Wanted: the large gear that rolls a crawler's camera, driven through a slip clutch. Distances count forward from the back plate's face. A 19-tooth brass pinion, module 0.8 at 20 degrees, covers 1 to 6.5 mm and lies 44.8 mm off the axis; the ratio must be close to 4.9. The gear runs on a 27.96 mm stainless seat. Its clutch face is the front of a 40 mm flange, at 4.5 mm. From the front, a 28.5 x 37 wave spring presses with 380 N at a height of 1.8 mm, backed by a 0.5 mm shim and a clip at 8.8 mm. A bearing boss of 42 mm diameter rises 2.5 mm from the plate. The room is 82 mm across and ends at 8 mm. The clutch slips at 1.75 N m; speed is 5 rpm in a dry, closed room. We build 100 a year.

With 19 teeth on the pinion and 44.8 mm between centres, the gear gets 93 teeth. That makes it 76 mm across the tips, inside the 82 mm room.

The clip, shim and spring leave exactly 2 mm for the clutch web, while the teeth should match the pinion's 5.5 mm. So the web lies at the front, and behind it a recess 44 mm across takes in the flange and the top of the bearing boss, with 1 mm to spare round the boss. The gear thus overlaps both and adds no length of its own.

The teeth see little: 1.75 N m at 37.2 mm radius is 47 N, or about 24 MPa at their roots. Brass is strong enough, cuts cleanly and rubs well on the stainless flange when the clutch slips. The blank is turned, then hobbed, and the 28 mm bore is left plain so that it can turn on its seat.

The web rubs on both sides: on the flange at a mean radius of 17 mm, and under the spring at 16.4 mm. With 380 N, slipping at 1.75 N m takes a friction of 1.75 / (380 x 0.0334) = 0.14, which is about what greased brass on steel gives. Dry, it is 0.3 or more, and the clutch would hold to at least 3.8 N m. So both faces of the web are greased at assembly, and the slip torque is measured before the room is closed.

The model, in build123d:

```python
"""Roll gear. z = 0 is its rear face, 1 mm forward of the back plate's face; z points forward."""

import math
from build123d import *

SIDES = (1, -1)
ROLL_MODULE = 0.8
ROLL_TEETH = 93
ROLL_GEAR_W = 5.5
ROLL_SEAT_D = 28
ROLL_WEB = 2
BEARING_BOSS_R = 21


def polar(radius, angle):
    return radius * math.cos(math.radians(angle)), radius * math.sin(math.radians(angle))


def contour(profile):
    """Points (r, z) of a turned profile. A third number chamfers that corner; a fourth is the radius of an arc that ends there."""
    points = []
    for k, p in enumerate(profile):
        if len(p) == 3:
            for other in (profile[k - 1], profile[(k + 1) % len(profile)]):
                f = p[2] / math.dist(p[:2], other[:2])
                points.append((p[0] + (other[0] - p[0]) * f, p[1] + (other[1] - p[1]) * f, 0))
        else:
            points.append((p[0], p[1], p[3] if len(p) == 4 else 0))
    return points


def turned(profile, mode=Mode.ADD):
    """Revolves a profile about z."""
    points = contour(profile)
    with BuildSketch(Plane.XZ) as section:
        with BuildLine():
            for a, b in zip(points, points[1:] + points[:1]):
                RadiusArc(a[:2], b[:2], b[2]) if b[2] else Line(a[:2], b[:2])
        make_face()
    revolve(section.sketch, Axis.Z, mode=mode)


def prism(sketch, plane, amount, mode=Mode.ADD):
    extrude(plane * sketch, amount=amount, dir=plane.z_dir, mode=mode)


def flank(module, teeth, radius, backlash, pressure_angle=20):
    """Half the angle that an involute tooth takes at that radius."""
    pressure, pitch_r = math.radians(pressure_angle), module * teeth / 2
    here = math.acos(min(1, pitch_r * math.cos(pressure) / radius))
    return math.degrees((math.pi * module / 2 - backlash) / 2 / pitch_r + math.tan(pressure) - pressure - math.tan(here) + here)


BACKLASH = 0.08  # of each gear, in modules


def cut_teeth(module, teeth, z0, z1):
    """Cuts spur teeth into a blank; one tooth points along +x."""
    pitch_r = module * teeth / 2
    root, tip, middle = pitch_r - 1.25 * module, pitch_r + 1.05 * module, pitch_r + 0.1 * module
    base = max(root, pitch_r * math.cos(math.radians(20)))
    edges = []
    for k in range(teeth):
        on = lambda r, side, step=0: polar(r, (k + step) * 360 / teeth + side * flank(module, teeth, r, BACKLASH * module))
        edges += [Edge.make_three_point_arc(on(base, s), on(middle, s), on(tip, s)) for s in SIDES]
        edges += [Edge.make_line(on(root, s), on(base, s)) for s in SIDES if base > root]
        edges += [Edge.make_line(on(tip, -1), on(tip, 1)), Edge.make_line(on(root, 1), on(root, -1, 1))]
    prism(Face(Wire.make_circle(tip + module), [Wire(edges)]), Plane.XY.offset(z0), z1 - z0, Mode.SUBTRACT)


def tip_r(module, teeth):
    return module * (teeth + 2) / 2


def gear_blank(bore_r, module, teeth, width):
    return [(bore_r, 0), (tip_r(module, teeth), 0), (tip_r(module, teeth), width), (bore_r, width)]


ROLL_GEAR = [(ROLL_SEAT_D / 2, ROLL_GEAR_W - ROLL_WEB), (BEARING_BOSS_R + 1, ROLL_GEAR_W - ROLL_WEB), (BEARING_BOSS_R + 1, 0),
             *gear_blank(ROLL_SEAT_D / 2, ROLL_MODULE, ROLL_TEETH, ROLL_GEAR_W)[1:]]

with BuildPart() as gear:
    turned(ROLL_GEAR)
    cut_teeth(ROLL_MODULE, ROLL_TEETH, 0, ROLL_GEAR_W)

result = gear.part
```
